- Carries a disconnector's movement across the top of a breaker's case to a locking rod.
- Datum: the middle of the case; left is negative.
- Two brackets of 2.5 mm sheet, outer faces at ±210 mm, with 10.2 mm holes. The shaft is pushed in from one side and kept in place by 3.2 mm split pins.
- Disconnector's lever: 16 mm wide, centred at −252.5 mm. Rod's tab: 16 mm wide, centred at +81 mm. Each is 4 mm thick and held by one M4 x 16 screw.
- At rest both point forward; the tab slopes up by 17°, the lever by 26°.
- Movement 20°; 20 N at a radius of about 45 mm.
- Ends no further out than −270 and +225 mm.
- Indoors, 2,000 a year.

The load is only 20 N × 45 mm = 0.9 N m, so stiffness decides the size. Over the 333 mm between lever and tab, a 10 mm bar twists by about 0.2°, little beside the 20° of movement. Bright C45 bar already fits the 10.2 mm bracket holes, and only flats, holes and end chamfers are machined.

The bar is 482 mm long, from −263.5 to +218.5 mm, which covers the lever on the left and the split pin on the right.

Lever and tab each sit on a flat 1 mm deep and 16.2 mm long. The flat sets the angle, and the M4 screw through the bar holds the piece down on it. The torque tries to tip the piece over the flat's edge, 3 mm from the screw's axis, and so pulls on the screw with about 0.9 N m / 3 mm = 300 N. A tightened M4 screw clamps with well over 1 kN. The two flats are 9° apart, which sets the lever's steeper slope.

Split-pin holes at ±211.8 mm leave about 0.4 mm of end play outside each bracket.

The model, in build123d:

```python
"""Interlock shaft, built along z: the case's middle is z = 0, and its left is -z. The places named X lie along this z.
The tab's flat faces +x; the lever's is turned 9 degrees from it, toward -y."""

import math
from build123d import *

UP = (Align.CENTER, Align.CENTER, Align.MIN)
O = (0, 0)
RIGHT = (1, 0, 0)
LEFT = (-1, 0, 0)
REAR = (0, 1, 0)
BOTH = (-1, 1)


def sin(angle):
    return math.sin(math.radians(angle))


def cos(angle):
    return math.cos(math.radians(angle))


def radial(centre, radius, angle):
    return centre[0] + radius * cos(angle), centre[1] + radius * sin(angle)


LOCK_D = 10
LOCK_ENDS = (-263.5, 218.5)
LOCK_BRACKET_X = 210
SPLIT_PIN_X = LOCK_BRACKET_X + 1.8
TAB_W = 16
TAB_FLAT = 4
END_TAB_X = -252.5
END_TAB_LEAD = 9
LOCK_ROD_X = 81


def outline(*corners):
    """A face through corners (u, v) or (u, v, radius)."""
    spans = []
    for before, here, after in zip(corners[-1:] + corners[:-1], corners, corners[1:] + corners[:1]):
        point, radius = Vector(here[:2]), here[2] if len(here) > 2 else 0
        if not radius:
            spans.append((point,))
            continue
        back, ahead = (Vector(before[:2]) - point).normalized(), (Vector(after[:2]) - point).normalized()
        half = math.acos(back.dot(ahead)) / 2
        leg, rise = radius / math.tan(half), radius / math.sin(half) - radius
        spans.append((point + back * leg, point + (back + ahead).normalized() * rise, point + ahead * leg))
    edges = []
    for span, following in zip(spans, spans[1:] + spans[:1]):
        if len(span) == 3:
            edges.append(Edge.make_three_point_arc(*span))
        if (following[0] - span[-1]).length > 1e-6:
            edges.append(Edge.make_line(span[-1], following[0]))
    return upward(edges)


def upward(edges):
    face = Face(Wire(edges))
    return face if face.normal_at().Z > 0 else -face


def contour(*corners):
    """Half the section of a turned piece, corners (radius, height)."""
    return Plane.XZ * outline(*corners)


def steps(start, *lengths, bore=0, lead=0.5):
    """Half the section of a stepped shaft from height start: (diameter, up to height), with chamfered ends."""
    corners, low = [], start
    for d, high in lengths:
        corners += [(d / 2, low), (d / 2, high)]
        low = high
    (r0, z0), (r1, z1) = corners[0], corners[-1]
    if lead:
        corners = [(r0 - lead, z0), (r0, z0 + lead), *corners[1:-1], (r1, z1 - lead), (r1 - lead, z1)]
    return contour((bore / 2, z0), *corners, (bore / 2, z1))


def window(u0, v0, u1, v1, radius=0):
    return outline((u0, v0, radius), (u1, v0, radius), (u1, v1, radius), (u0, v1, radius))


def facing(point, way):
    """A place whose z points the given way."""
    return Plane(origin=point, x_dir=REAR if abs(way[0]) > 0.9 else RIGHT, z_dir=way).location


def drill(d, depth, way, *mouths):
    """Holes of a depth, from their mouths along a way."""
    with Locations(*(facing(mouth, way) for mouth in mouths)):
        Cylinder(d / 2, depth, align=UP, mode=Mode.SUBTRACT)


def cut(face, depth, both=False, taper=0):
    extrude(face, depth, both=both, taper=taper, mode=Mode.SUBTRACT)


def flat(distance, angle, start, end):
    """A flat on a shaft along z, facing the angle."""
    cut(Pos(0, 0, start) * Rot(0, 0, angle) * window(distance, -20, 20, 20), end - start)


with BuildPart() as shaft:
    revolve(steps(LOCK_ENDS[0], (LOCK_D, LOCK_ENDS[1]), lead=0.8))
    for x, angle in ((END_TAB_X, -END_TAB_LEAD), (LOCK_ROD_X, 0)):
        flat(TAB_FLAT, angle, x - TAB_W / 2 - 0.1, x + TAB_W / 2 + 0.1)
        drill(4, LOCK_D, (*radial(O, -1, angle), 0), (*radial(O, LOCK_D / 2, angle), x))
    drill(3.2, LOCK_D, LEFT, *((LOCK_D / 2, 0, s * SPLIT_PIN_X) for s in BOTH))

result = shaft.part
```
